We need the right half of a toy spider's gearbox, 100,000 a year, to carry a 6 × 12 mm motor, a 1.5 mm crank shaft (88 rpm, up to 6.6 mN m) and a fixed 1.5 × 8 mm gear pin. From the crank axis in the closing plane (x left, y rearward, z up), the motor is at y −8.0, z 5.6 with its front at x 2; the pin at (7.7, −1.8) ends at x 2.8; the left half has 1.6 mm peg holes at (−12.2, −7.8), (13.5, −8.1) and (−15.7, 0.9); 2 mm link forks slide at y 11, x −6.9 to −8.4, and at y −16, x −9.4 to −11.4; the abdomen has a 2.6 mm socket at (22.2, 5.1), x −6.1; and the belly offers a bed at z −10.1, a 1.5 × 3 mm slot at y −9 and a catch at (11.8, −4.7). On the crank shaft a 13 mm gear reaches x −0.7 and its 4.6 mm hub x −2.7, and the crank's disc starts at x −6.9; the gear on the pin ends at x −1.0. The eye insert, with its back at (−19.1, 6.3) and 32° off upright, wants a stop behind it. Two 0.6 mm leads leave rearward through the neck and may be tugged.

One piece has to place motor, shafts and link guides, so I mould it in ABS as an open half shell with 1.1 mm walls, drawn across the spider. All pegs and bores then lie along the draw.

- **Motor:** a full-length press would strain the sleeve. The bore is about 6.7 mm, and three 1 mm ribs in it leave 5.97 mm, so only the ribs yield. A hooked arm outside stops the motor's rear end.
- **Shafts:** the crank shaft runs in a 1.55 mm hole. The gear pin is pressed into a six-sided hole in a 3.6 mm boss, where it beds on flats without splitting the boss.
- **Links:** two 1.8 mm pegs on shoulders guide the forks with 0.1 mm a side.
- **Joints:** three 1.6 mm pegs meet the left half, a 2.6 mm peg carries the abdomen, and a tenon and a window take the belly. A small block in front stands 0.1 mm behind the eye insert.
- **Leads:** they lie over a hook, enter at a 3 mm notch and cross a rib in the neck, against which the left half can clamp them.

CAD program (CadQuery, mm):

```python
"""Gear case right. Here z counts from 15.7 mm below the crank axis.
The motor is pressed between three narrow ribs of a wider sleeve, which yield before the sleeve is strained.
Its leads are laid over a hook and drawn snug across a rib in the neck, so that their spare length stays in the abdomen."""

import math
import cadquery as cq

THIN = 1.1                          # inner walls
DRAFT, CORE_DRAFT = 1, 0.6
PLAY = 0.1                          # running gap a side
GRIP = 0.04                         # light press of pegs, tenons and seats, which locate what hooks and shells keep in
HOOK_T, HOOK_TIP = 1, 1.3           # snap hooks
LEAD_IN = 0.3
PEG, PEG_LENGTH = 1.6, 2.2
POST, BOSS = 2.4, 3.6               # under a peg, round a hole
STOUT_PEG = 2.6
EYE_ORIGIN, EYE_RISE = (0, -23.8, 25), 32
EYE_BACK = 5.6
TENON = (1.5, 3)
BELLY_Z = 3
FINE = 0.3
COARSE = 0.35
FACE = 1.5
PINION_TEETH, FIRST_TEETH, SMALL_TEETH, WHEEL_TEETH = 8, 57, 9, 36
CRANK_Z, MOTOR_BEARING, IDLER_BEARING = 15.7, 145, -13
SHAFT_D = 1.5
IDLER_LENGTH = 8
BORE_D = SHAFT_D + 0.05
MOTOR_D = 6
MOTOR_LENGTH = 12
MOTOR_FACE_X = 2
SEAT_D = 6.6
SEAT_X = -1
SEAT_RIB = 1
SEAT_GRIP = 0.03
SECOND_X, OUTPUT_X = 2.8, 0.8       # flat backs of the wheels
SMALL_FACE = 2.3
HUB = (4.6, 2)
CASE_X, CASE_Z, NECK_Z, NECK_END = 6.1, 5.6, (15.5, 22.3), 23.7
CASE = [(-14.5, CASE_Z), (15.5, CASE_Z), (15.5, NECK_Z[0]), (NECK_END, NECK_Z[0]), (NECK_END, NECK_Z[1]), (8.6, NECK_Z[1]),
        (3.2, 26), (-3.5, 26), (-11, 25.3), (-18.3, 18.5), (-18.3, 13), (-14.5, 11)]
CASE_PEGS = [(-12.2, 7.9), (13.5, 7.6), (-15.7, 16.6)]
CASE_TENON_Y, WIRE_NOTCH = 9, (11, 3, 19.4)
NECK_PEG, NECK_PEG_LENGTH = (22.2, 20.8), 2         # high on the neck's end, where the abdomen is deep enough for its socket
LEAD_HOOK, LEAD_LIP = (-10, 0, 23.3), 1             # carries the leads over the right crank and its links
CLAMP_X, CLAMP_Y, CLAMP_GAP = -2, 17.5, 0.5         # the case halves clamp the leads in the neck
GUIDE_D = 1.8
LINK_T = {"front": 1.5, "rear": 2}
LINK_X, END_FLOAT, PAD_D = {"front": 7.65, "rear": 10.4}, 0.3, 7.4        # cranks and links keep this gap from the case
GUIDE_Y = {"front": 11, "rear": -16}


def from_crank(distance, bearing):
    """The y and z of an axis at a distance and bearing from the crank."""
    angle = math.radians(bearing)
    return distance * math.cos(angle), CRANK_Z + distance * math.sin(angle)


MOTOR_YZ = from_crank(FINE * (PINION_TEETH + FIRST_TEETH) / 2, MOTOR_BEARING)
IDLER_YZ = from_crank(COARSE * (SMALL_TEETH + WHEEL_TEETH) / 2, IDLER_BEARING)
LINK_FACES = {which: (x - LINK_T[which] / 2, x + LINK_T[which] / 2) for which, x in LINK_X.items()}
PAD_X = LINK_FACES["front"][0] - END_FLOAT
EYE_PLANE = cq.Plane(EYE_ORIGIN, (1, 0, 0), (0, -math.cos(math.radians(EYE_RISE)), math.sin(math.radians(EYE_RISE))))
X, Y, Z = cq.Vector(1, 0, 0), cq.Vector(0, 1, 0), cq.Vector(0, 0, 1)
OUT = X * -1                        # from the parting plane to the side wall
HOOKS = {"case": (cq.Plane((CASE_X + PLAY / 2, 11.8, 11), OUT, Z), 7.2, 2.6),
         "motor": (cq.Plane((MOTOR_FACE_X - MOTOR_LENGTH - PLAY, MOTOR_YZ[0] - (MOTOR_D + PLAY) / 2, MOTOR_YZ[1]), Y, OUT), 4.3, 2.2),
         "leads": (cq.Plane(LEAD_HOOK, Z, OUT), 4.2, 3)}


def placed(body, plane):
    """A body drawn at the origin, moved to a plane."""
    return cq.Workplane(obj=body.val().moved(cq.Location(plane)))


def rod(at, way, d, length, draft=0):
    """A round bar from a point along a direction; with draft it grows on its way."""
    if draft:
        end = d / 2 + length * math.tan(math.radians(draft))
        return cq.Workplane(obj=cq.Solid.makeCone(d / 2, end, length, cq.Vector(at), way))
    return cq.Workplane(obj=cq.Solid.makeCylinder(d / 2, length, cq.Vector(at), way))


def peg(at, way, d=PEG, length=PEG_LENGTH):
    """A peg with a lead-in at its tip."""
    return rod(at, way, d, length).faces(cq.selectors.DirectionMinMaxSelector(way)).edges().chamfer(LEAD_IN)


def peg_hole(at, way, d=PEG, depth=PEG_LENGTH + 0.4, grip=GRIP):
    """A six-sided hole. A round peg beds into its flats as into six ribs, and so holds without splitting the boss."""
    return cq.Workplane(cq.Plane(at, Z, way)).polygon(6, 2 * (d - grip) / math.sqrt(3)).extrude(depth)


def drafted_bar(x, width, z):
    """A bar between two x and two z. It has these sizes at its top, and grows downward."""
    height = z[1] - z[0]
    grown = 2 * height * math.tan(math.radians(CORE_DRAFT))
    return (cq.Workplane("XY", origin=(sum(x) / 2, 0, z[0]))
            .rect(x[1] - x[0] + grown, width + grown)
            .extrude(height, taper=CORE_DRAFT))


def hook_window(name):
    """The way by which the mould reaches the catch of a hook."""
    place, _, width = HOOKS[name]
    bar = drafted_bar((0, THIN), width + 2 * PLAY, (-18, THIN))
    return placed(bar.cut(cq.Workplane("XY").rect(20, 20).extrude(20)), place)


def hook(name, barb):
    """A snap arm with a barb and a lead-in of 30 degrees."""
    place, length, width = HOOKS[name]
    slope = cq.Plane((barb, 0, 0.3), Y, (math.cos(math.radians(30)), 0, math.sin(math.radians(30))))
    arm = drafted_bar((-HOOK_T, barb), width, (-length, HOOK_TIP)).cut(cq.Workplane(slope).rect(20, 20).extrude(20))
    return placed(arm, place).cut(hook_window(name))


def block(x, y, z):
    """A box between two x, two y and two z."""
    return (cq.Workplane("XY")
            .box(*(abs(b - a) for a, b in (x, y, z)), centered=False)
            .translate((min(x), min(y), min(z))))


def outline(points):
    """A closed outline in the parting plane, from its y and z."""
    return cq.Wire.makePolygon([cq.Vector(0, y, z) for y, z in points], close=True)


def drafted(wire, length):
    """An outline drawn from the parting plane toward the side wall. It narrows on its way, and keeps its corners sharp."""
    end = wire.offset2D(-length * math.tan(math.radians(DRAFT)), "intersection")[0]
    return cq.Workplane(obj=cq.Solid.makeLoft([wire, end.translate(OUT * length)]))


def case_envelope():
    return drafted(outline(CASE), CASE_X)


def case_half():
    """What both halves of the gear case have: the walls, the neck, the crank bearing, and the guides of the links."""
    wall = CASE_X - THIN
    room = (cq.Workplane("YZ").polyline(CASE).close().offset2D(-THIN, "intersection").extrude(-1)
            .union(block((0, -1), (NECK_END - 2, NECK_END + 2), (NECK_Z[0] + THIN, NECK_Z[1] - THIN)))
            # lets the leads rise to the contacts
            .union(block((0, -1), (NECK_END - 3, NECK_END + 3), (NECK_Z[1] - 1.5 * THIN, NECK_Z[1] + 1.5 * THIN))))
    case = case_envelope().cut(drafted(room.faces(">X").val().outerWire(), wall))
    case = case.union(rod((-CASE_X, 0, CRANK_Z), OUT, PAD_D, PAD_X - CASE_X)
                      .cut(rod((0, 0, CRANK_Z), OUT, PAD_D - 2 * THIN, 10)))
    for which, y in GUIDE_Y.items():
        shoulder = LINK_FACES[which][0] - 2 * PLAY
        case = case.union(rod((-shoulder, y, CRANK_Z), X, GUIDE_D + 1.1, shoulder - CASE_X + 0.1, DRAFT))
        case = case.union(peg((-shoulder, y, CRANK_Z), OUT, GUIDE_D, LINK_T[which] + 0.7))
    case = case.union(peg((-CASE_X, *NECK_PEG), OUT, STOUT_PEG, NECK_PEG_LENGTH))
    case = case.union(placed(block((0, -2), (-1, 1), (-EYE_BACK - 3.8, -EYE_BACK - PLAY)), EYE_PLANE))         # backs the eye insert
    case = case.union(block((0, -TENON[0]), (-CASE_TENON_Y - TENON[1] / 2, -CASE_TENON_Y + TENON[1] / 2), (BELLY_Z + 0.1, CASE_Z + 0.5)))
    for y, z in CASE_PEGS:
        case = case.union(rod((0, y, z), OUT, POST + 0.4, wall + 0.1, DRAFT))
    thrust = FACE + HUB[1] - OUTPUT_X + 2 * PLAY
    case = case.union(rod((-thrust, 0, CRANK_Z), OUT, HUB[0], CASE_X - thrust - 0.1, DRAFT))
    case = case.cut(rod((0, 0, CRANK_Z), OUT, BORE_D, 10))
    catch, _, width = HOOKS["case"]
    y, z = catch.origin.y, catch.origin.z
    return case.cut(block((0.2 - wall, -7), (y - width / 2 - 0.3, y + width / 2 + 0.3), (z - PLAY, z + HOOK_TIP + 0.3)))


def clamp_rib(root, edge, inset=THIN / 2, thickness=THIN):
    """A rib across the neck, from one x to another. It keeps so far inside the neck's top and bottom."""
    place = cq.Plane((edge, CLAMP_Y, sum(NECK_Z) / 2), Y, X * (edge - root))
    return placed(drafted_bar((-thickness / 2, thickness / 2), NECK_Z[1] - NECK_Z[0] - 2 * inset, (-abs(edge - root), 0)), place)


def is_rib_root(edge):
    """Where a half's rib meets the side, top and bottom of the neck."""
    ends = (edge.startPoint(), edge.endPoint())
    beside = all(abs(abs(end.y - CLAMP_Y) - THIN / 2) < PLAY for end in ends)
    return beside and max(abs(end.x) for end in ends) > CASE_X - THIN - PLAY


boss_x = SECOND_X - FACE - SMALL_FACE - PLAY
seat = cq.Vector(SEAT_X, *MOTOR_YZ)
rib_angles = [math.radians(MOTOR_BEARING + angle) for angle in (0, 120, 240)]
ribs = [seat + cq.Vector(0, math.cos(a), math.sin(a)) * ((MOTOR_D - SEAT_GRIP + SEAT_RIB) / 2) for a in rib_angles]

case = case_half()
for y, z in CASE_PEGS:
    case = case.union(peg((0, y, z), X))
case = case.union(rod(seat, OUT, SEAT_D + 2 * THIN, CASE_X + SEAT_X - 0.1, DRAFT).intersect(case_envelope()))
case = case.cut(rod(seat - X * SEAT_X, OUT, SEAT_D + 1.4 * PLAY, 10, -CORE_DRAFT))
for at in ribs:
    case = case.union(rod(at - X * LEAD_IN, OUT, SEAT_RIB, CASE_X + SEAT_X - LEAD_IN))
case = case.union(hook("motor", 0.9))     # the motor goes in from inside, leads first, up to this stop
case = case.union(hook("leads", LEAD_LIP)).union(clamp_rib(THIN / 2 - CASE_X, CLAMP_X - CLAMP_GAP / 2))
case = case.edges().filter(is_rib_root).fillet(THIN / 2)
case = case.cut(hook_window("leads"))
case = case.union(rod((boss_x, *IDLER_YZ), OUT, BOSS, CASE_X + boss_x - 0.1, DRAFT))
case = case.cut(peg_hole((SECOND_X, *IDLER_YZ), OUT, SHAFT_D, IDLER_LENGTH))
y, width, z = WIRE_NOTCH
notch = outline([(y - width / 2, z), (y + width / 2, z), (y + width / 2, z + 8), (y - width / 2, z + 8)])
case = case.cut(drafted(notch, CASE_X + 0.1))

result = case
```
